- Lifts one corner of a four-rotor toy drone, turning anticlockwise seen from above.
- Datum: top of the motor's cap, on the shaft axis.
- Shaft: 0.8 mm diameter, plain steel, its tip 4.3 mm above the datum. It drives the propeller and also holds it on.
- A 1 mm fork must fit between cap and propeller to lift it off.
- Neighbouring shafts are 41.3 mm away and carry propellers of the same size. The nearest cage post begins 21.3 mm from the axis, and the cage's roof is 18 mm up over the shaft, 13 mm at the outer edge of the disc.
- Lift: 0.10 N in hover, at about 0.32 mN m. Speed up to 48,000 rpm.
- It hits fingers and furniture now and then.
- 400,000 a year.

At 48,000 rpm and with regular knocks, the blades must be light and tough, so I mould them in PA6. A diameter of 36.5 mm leaves 4.8 mm to the next propeller and 3 mm to the post.

The two blades are cambered plates of 16 mm pitch, 0.7 mm thick at the root, 0.6 mm at the tip and 0.35 mm at the edges. Each weighs some 0.056 g with its centre near 10 mm radius, so it pulls outward with about 14 N at top speed. Over 1.8 mm² at the hub that is 8 MPa, which nylon carries easily.

The hub starts 1.2 mm above the cap, for the fork, and takes 3.1 mm of shaft. Its bore is 0.77 mm, +0.02/−0.04, so it is tight by 0.01 to 0.07 mm at every size allowed. That press is the whole drive, and a short cone at the mouth guides the shaft in.

The model, in build123d:

```python
"""Propeller CCW.

The origin is on the shaft axis at the hub's lower face, 1.2 mm above the top of the motor's cap; z is up.
CAP_TOP_Z, MOTOR_Z and HUB_Z are heights above the ground that the drone stands on.
"""

import functools
import math
from build123d import *

CAP_TOP_Z = 23.5
MOTOR_L = 15.0
MOTOR_Z = 7.3
SHAFT_D = 0.8
SHAFT_OUT = 5.5
PROP_D, PROP_PITCH = 36.5, 16.0
PRY_GAP = 1.2  # for the fork that lifts a propeller off
HUB_D, HUB_H, HUB_Z = 3.6, 4.8, CAP_TOP_Z + PRY_GAP
BLADE_Z = 3.4  # above the hub's lower face
BLADE_ROOT_T, BLADE_TIP_T, BLADE_EDGE_T = 0.7, 0.6, 0.35  # cambered plates, as thin as nylon fills
BLADE_W, BLADE_CAMBER, BLADE_STEEPEST, BLADE_TIP_W, BLADE_TIP_CORNER_R = 6.4, 0.4, 25.0, 4.6, 1.8
BLADE_CHORDS = {0.0: 2.2, 2.4: 3.4, 4.8: 5.0, 7.2: 6.0, 9.6: BLADE_W, 12.0: 6.3, 14.4: 5.9, 16.8: 5.2, 19.2: 4.4}  # radius: width
PROP_BORE, PROP_BORE_DEPTH = SHAFT_D - 0.03, MOTOR_Z + MOTOR_L + SHAFT_OUT - HUB_Z


def turned_copies(shape, angles):
    return [shape.rotate(Axis.Z, angle) for angle in angles]


def blade_z(radius, across):
    """Height of the middle of a blade that lies along +x and leads toward +y."""
    slope = min(PROP_PITCH / (2 * math.pi * max(radius, 0.1)), math.tan(math.radians(BLADE_STEEPEST)))
    return BLADE_Z + across * slope - BLADE_CAMBER * (2 * across / BLADE_W) ** 2


@functools.cache
def make_propeller_ccw():
    with BuildPart() as blade:
        for radius, chord in BLADE_CHORDS.items():
            with BuildSketch(Plane.YZ.offset(radius)):
                with BuildLine():
                    thickness = BLADE_ROOT_T + (BLADE_TIP_T - BLADE_ROOT_T) * radius / max(BLADE_CHORDS)
                    across = ((-chord / 2, BLADE_EDGE_T), (0, thickness), (chord / 2, BLADE_EDGE_T))
                    top, bottom = (ThreePointArc(*[(y, blade_z(radius, y) + side * t / 2) for y, t in across]) for side in (1, -1))
                    Line(top @ 0, bottom @ 0)
                    Line(top @ 1, bottom @ 1)
                make_face()
        loft()
        # Rounded tip
        with BuildSketch() as plan:
            root, tip = PROP_BORE, PROP_D / 2
            Polygon((root, -BLADE_W), (tip, -BLADE_TIP_W / 2), (tip, BLADE_TIP_W / 2), (root, BLADE_W), align=None)
            fillet(plan.vertices().group_by(Axis.X)[-1], BLADE_TIP_CORNER_R)
        extrude(amount=2 * HUB_H, mode=Mode.INTERSECT)
    with BuildPart() as prop:
        with BuildSketch(Plane.XZ) as hub:
            lead = PROP_BORE / 2 + 0.25
            Polygon((lead, 0), (HUB_D / 2 - 0.1, 0), (HUB_D / 2, BLADE_Z - 1.2), (HUB_D / 2, HUB_H), (0, HUB_H), (0, PROP_BORE_DEPTH), (PROP_BORE / 2, PROP_BORE_DEPTH), (PROP_BORE / 2, 0.3), align=None)
            fillet(hub.vertices().group_by(Axis.Y)[-1].sort_by(Axis.X)[-1], 0.7)
        revolve(axis=Axis.Z)
        add(turned_copies(blade.part, (0, 180)))
    return prop.part


result = make_propeller_ccw()
```
